- Closes the goods bin of a delivery robot and is opened by one hand.
- Datum: rear end of the bin's rim, on the centreline. Distances run ahead.
- The rim is 396 mm wide and 452 mm long, with its front corners rounded at 45 mm. It is level for 230 mm, then falls forward by 4.7 degrees. A glued foam seal needs 4 mm between rim and lid.
- Hinge pivot: 50 mm behind, 12.5 mm below the rim. Two steel arms lie inside the lid's sides, with outer faces 218.5 mm out. Each takes M4 studs 20 and 180 mm ahead, 27.5 mm below the rim.
- Fixed side panels are 223 mm out. Blocks beside the bin rise to 46.5 mm below the rim. The roof behind begins 24 mm behind the datum, its top 5.5 mm above the rim.
- Handle: two M4 screws 134 mm apart, 40.5 mm below the rim, on the front.
- The hinge's friction allows the bare lid 3.5 N m about the pivot.
- Visible, wiped daily. 20 a year.

The friction hinge sets the weight. In 1.5 mm 5052 the lid weighs about 1.1 kg and makes about 2.9 N m about the pivot. At 2 mm it would be 3.8 N m, over the limit.

So thin a sheet needs folded edges. Skirts run round the front and both sides, 220 mm out, with 3 mm to the fixed panels. They end 44.5 mm below the rim, 2 mm above the blocks, and hide most of each arm. Four 4 mm holes in them take the arms' studs.

The top follows the rim: flat behind, then a 4.7 degree knee, so the seal's gap stays 4 mm all along. The skirt cannot fold through the knee, so it is parted there and needs a splice inside.

In front the lid reaches 5 mm past the bin, and its corners are cut off at a slant. The front skirt dips 12 mm lower in the middle, which gives the handle's screws metal all round. Laser, brake and white powder coat suit twenty a year.

The part in CadQuery (millimetres):

```python
"""Lid, in its place on the robot: x runs to the rear, z up from the ground. The brief's datum is at x = 150, y = 0, z = 999.5."""

import math
import cadquery as cq

SIDES = (-1, 1)  # left, right
Z = cq.Vector(0, 0, 1)
CLEAR = {3: 3.4, 4: 4.5, 5: 5.5, 6: 6.6, 8: 9}  # ISO 273 medium
ROOF_Z = 1005
LID_T, LID_END, LID_KNEE, LID_Y, LID_SLOPE, LID_SKIRT_Z, LID_CHIN = 1.5, 172, -80, 220, 4.7, 955, (84, 943)
LID_CORNER, LID_NOSE = (-278, 204), (-307, 170)
HANDLE_Z = 959
HANDLE_PITCH = 134
STUD_X = (-30, 130)
STUD_Z = 972


def flank(y):
    """Workplane for x and z; its normal is -y."""
    return cq.Workplane("XZ", origin=(0, y, 0))


def station(x):
    """Workplane for y and z; its normal is +x."""
    return cq.Workplane("YZ", origin=(x, 0, 0))


def bent(sketch, points, t, r):
    """Section of a sheet with one face on the points and its metal on their left, bent to the left at inside radius r."""
    p = [cq.Vector(*q) for q in points]
    lefts = [Z.cross(b - a).normalized() for a, b in zip(p, p[1:])]
    outside, inside = [], []
    for corner, m, n in zip(p[1:], lefts, lefts[1:]):
        middle = (m + n).normalized()
        centre = corner + middle * ((r + t) / middle.dot(n))
        outside.append([centre - v * (r + t) for v in (m, middle, n)])
        inside.append([centre - v * r for v in (n, middle, m)])
    sketch = sketch.moveTo(p[0].x, p[0].y)
    for a, b, c in outside:
        sketch = sketch.lineTo(a.x, a.y).threePointArc(b, c)
    for end in (p[-1], p[-1] + lefts[-1] * t):
        sketch = sketch.lineTo(end.x, end.y)
    for a, b, c in reversed(inside):
        sketch = sketch.lineTo(a.x, a.y).threePointArc(b, c)
    end = p[0] + lefts[0] * t
    return sketch.lineTo(end.x, end.y).close()


slope = math.radians(LID_SLOPE)
bend, cos, sin = 2 * LID_T, math.cos(slope), math.sin(slope)
SLOPE = cq.Plane(origin=(LID_KNEE, 0, ROOF_Z), xDir=(cos, 0, sin), normal=(-sin, 0, cos))  # top of the lid's front half

rim = [cq.Vector((x - LID_KNEE) / cos, y, 0) for x, y in ((LID_KNEE - 2, LID_Y), LID_CORNER, LID_NOSE)]
rim += [cq.Vector(p.x, -p.y, 0) for p in reversed(rim)]
lefts = [Z.cross(b - a).normalized() for a, b in zip(rim, rim[1:])]
leans = [math.asin(n.x * sin) for n in lefts]  # each skirt hangs plumb
backs = [bend * math.tan(math.pi / 4 - a / 2) for a in leans]
inner = [rim[0] + lefts[0] * backs[0]]
for p, m, n, u, v in zip(rim[1:], lefts, lefts[1:], backs, backs[1:]):
    inner.append(p + cq.Vector(u * n.y - v * m.y, v * m.x - u * n.x, 0) * (1 / m.cross(n).z))
inner.append(rim[-1] + lefts[-1] * backs[-1])

lid = cq.Workplane(SLOPE).polyline([(p.x, p.y) for p in inner]).close().extrude(-LID_T)
for a, b, n, lean, back in zip(inner, inner[1:], lefts, leans, backs):
    way = (b - a).normalized()
    edge = cq.Plane(
        origin=SLOPE.toWorldCoords(a + way * 0.6 - n * back),
        xDir=SLOPE.toWorldCoords(n) - SLOPE.origin,
        normal=SLOPE.toWorldCoords(way) - SLOPE.origin,
    )
    section = [(back + 2, 0), (0, 0), (-70 * math.sin(lean), -70 * math.cos(lean))]
    lid = lid.union(bent(cq.Workplane(edge), section, LID_T, LID_T).extrude((b - a).Length - 1.2))

front = LID_NOSE[0] + 2 * LID_T
lid = lid.cut(
    cq.Workplane("XY", origin=(front, -LID_Y - 1, 900))
    .box(-front, 2 * (LID_Y + 1), LID_SKIRT_Z - 900, centered=False)
)
lid = lid.cut(
    station(LID_NOSE[0] - 1)
    .polyline([
        (-200, LID_SKIRT_Z),
        (-LID_NOSE[1] + 10, LID_SKIRT_Z),
        (-LID_CHIN[0], LID_CHIN[1]),
        LID_CHIN,
        (LID_NOSE[1] - 10, LID_SKIRT_Z),
        (200, LID_SKIRT_Z),
        (200, 900),
        (-200, 900),
    ])
    .close()
    .extrude(5)
)

knee = SLOPE.toWorldCoords((inner[0].x - 0.4, 0, 0))
half = inner[0].y - 0.1
lid = lid.union(
    bent(flank(half), [(LID_END, ROOF_Z), (LID_KNEE, ROOF_Z), (knee.x, knee.z)], LID_T, LID_T)
    .extrude(2 * half)
)
lid = lid.union(
    bent(
        station(LID_KNEE + 3),
        [(LID_Y, LID_SKIRT_Z), (LID_Y, ROOF_Z), (-LID_Y, ROOF_Z), (-LID_Y, LID_SKIRT_Z)],
        LID_T,
        LID_T,
    )
    .extrude(LID_END - LID_KNEE - 10)
)

handle_screws = (
    station(LID_NOSE[0] - 1)
    .pushPoints([(s * HANDLE_PITCH / 2, HANDLE_Z) for s in SIDES])
    .circle(CLEAR[4] / 2)
    .extrude(3)
)
lid_studs = (
    flank(LID_Y + 1)
    .pushPoints([(x, STUD_Z) for x in STUD_X])
    .circle(4 / 2)
    .extrude(2 * (LID_Y + 1))
)
result = lid.cut(handle_screws).cut(lid_studs)
```
